Design the block that hangs an axle bearing under a cart's frame; one stands on each side of a driven wheel, 240 a year in all.

The bearing is a spherical roller, 60 x 110 x 28 mm. Its axis lies 132 mm below a flat mounting plate. Two M16 bolts, 110 mm either side of the axis, hold the block up to it, and two 10 mm dowels at 45 mm either side locate it, all in the block's mid-plane. Toward the wheel goes a lip seal, 70 x 90 x 10. The other face takes a cover with a 110 mm spigot up to 23.8 mm long and four M8 on a 128 mm circle; the spigot's length decides whether the bearing is held or floats.

Up to 17.5 kN pushes the block against the plate, with shocks. Dust is everywhere, so it needs regular grease. Keep within 80 mm along the axle and 90 mm below it.

A round boss on a broad foot is a natural casting, and 240 a year pays for a pattern. Ductile iron takes the shocks that grey iron might not.

The block is 70 mm wide: an 18 mm wall for the seal, 28 for the bearing and 24 for the cover's spigot. One casting thus serves as fixed or floating end. The outline has 1° of draft from a parting plane at mid-width.

The boss is 156 mm across, which leaves room for the M8 threads outside the 110 mm bore. A 130 mm pedestal leads the load straight up into a foot 280 x 25 mm. Spot faces seat the bolts.

The foot is milled first. Then the bearing and seal bores are turned in one chucking, so they share an axis and sit true to the foot. An M6 hole for a nipple leads grease to the bearing's middle.

CAD program (build123d, mm):

```python
"""Bearing housing. The bearing's axis is Z, the face toward the wheel lies on z = 0, and +Y points up to the mounting plate, at y = 132."""

import math
from build123d import *

SIDES = (-1, 1)
TAP_DRILL = {3: 2.5, 4: 3.3, 5: 4.2, 6: 5, 8: 6.8, 10: 8.5, 16: 14, 20: 17.5}
PASS = {3: 3.4, 4: 4.5, 5: 5.5, 6: 6.6, 8: 9, 10: 11, 12: 13.5, 16: 17.5}
LEAD_IN = 1
DECK_Z = 470
PLATE_T = 8
TOP = DECK_Z - PLATE_T
BEAM_H = 160
SOFFIT = TOP - BEAM_H
WHEEL_D = 300
AXLE_Z = WHEEL_D / 2
MOUNT_T = 20
MOUNT_Z = SOFFIT - MOUNT_T
HOUSING_W = 70
HOUSING_D = 156
HOUSING_DRAFT = 1
FOOT_L, FOOT_T, FOOT_Y, PEDESTAL_W = 280, 25, MOUNT_Z - AXLE_Z, 130
HOUSING_BOLT_Y = 110
DOWEL_Y = 45
DOWEL_D = 10
ROLLER_BEARING = (60, 110, 28)  # 22212 E
HOUSING_SEAL = (70, 90, 10)
HOUSING_WALL = 18
COVER_PCD = 128
NIPPLE_TAP = 9


def circle(pcd, count, start=0):
    return [(pcd / 2 * math.cos(a), pcd / 2 * math.sin(a)) for a in (math.radians(start + 360 * k / count) for k in range(count))]


def half_section(*points):
    """The half section (radius, height) of a round piece."""
    with BuildSketch(Plane.XZ) as section:
        Polygon(*points, align=None)
    return section.sketch


def tapped_section(d, thread, drilled):
    """A blind tapped hole that goes down from z = 0, with the point of a carbide drill."""
    r = TAP_DRILL[d] / 2
    return half_section((0, 0), (0, -drilled - r * math.tan(math.radians(20))), (r, -drilled), (r, -thread), (d / 2, -thread), (d / 2, 0))


def make_tapped_hole(d, thread, drilled):
    with BuildPart() as hole:
        revolve(tapped_section(d, thread, drilled), Axis.Z)
    return hole.part


def housing_outline(stock=0):
    """Boss, pedestal and foot of the plummer block, on its parting plane."""
    with BuildSketch(Plane.XY.offset(HOUSING_W / 2)) as outline:
        Circle(HOUSING_D / 2)
        Rectangle(PEDESTAL_W, FOOT_Y, align=(Align.CENTER, Align.MIN))
        with Locations((0, FOOT_Y - FOOT_T)):
            Rectangle(FOOT_L, FOOT_T + stock, align=(Align.CENTER, Align.MIN))
        fillet(outline.vertices().filter_by(lambda v: abs(abs(v.X) - PEDESTAL_W / 2) < 0.01 and v.Y < FOOT_Y - 1), 12)
        fillet(outline.vertices().filter_by(lambda v: abs(v.X) > FOOT_L / 2 - 1 and v.Y < FOOT_Y - 1), 6)
    return outline.sketch


COVER_SCREWS, COVER_TAP, COVER_DRILL = circle(COVER_PCD, 4, 45), 18, 23
SPOT_D, SPOT_DEEP, DOWEL_DEEP = 36, 2, 12
HOUSING_STOCK, GREASE_Z, GREASE_DRILL = 3, HOUSING_WALL + ROLLER_BEARING[2] / 2, 26

with BuildPart() as housing:
    extrude(housing_outline(HOUSING_STOCK), HOUSING_W / 2, both=True, taper=HOUSING_DRAFT)
    split(bisect_by=Plane.XZ.offset(-FOOT_Y))
    with Locations((0, 0, HOUSING_W)):
        CounterBoreHole(HOUSING_SEAL[1] / 2, ROLLER_BEARING[1] / 2, HOUSING_W - HOUSING_WALL)  # H7
    chamfer(housing.edges().filter_by(GeomType.CIRCLE).filter_by(
        lambda e: (abs(e.radius - ROLLER_BEARING[1] / 2) < 0.01 and e.center().Z > HOUSING_W - 1) or (abs(e.radius - HOUSING_SEAL[1] / 2) < 0.01 and e.center().Z < 1)), LEAD_IN)
    with Locations(*[(*p, HOUSING_W) for p in COVER_SCREWS]):
        add(make_tapped_hole(8, COVER_TAP, COVER_DRILL), mode=Mode.SUBTRACT)
    with Locations(*[Plane((s * HOUSING_BOLT_Y, FOOT_Y - FOOT_T, HOUSING_W / 2), z_dir=(0, -1, 0)) for s in SIDES]):
        CounterBoreHole(PASS[16] / 2, SPOT_D / 2, SPOT_DEEP, FOOT_T + 1)
    with Locations(*[Plane((s * DOWEL_Y, FOOT_Y, HOUSING_W / 2), z_dir=(0, 1, 0)) for s in SIDES]):
        Hole(DOWEL_D / 2, DOWEL_DEEP)
    with Locations(Plane((HOUSING_D / 2, 0, GREASE_Z), z_dir=(1, 0, 0))):
        add(make_tapped_hole(6, NIPPLE_TAP, GREASE_DRILL), mode=Mode.SUBTRACT)  # the grease way to the bearing's groove

result = housing.part
```
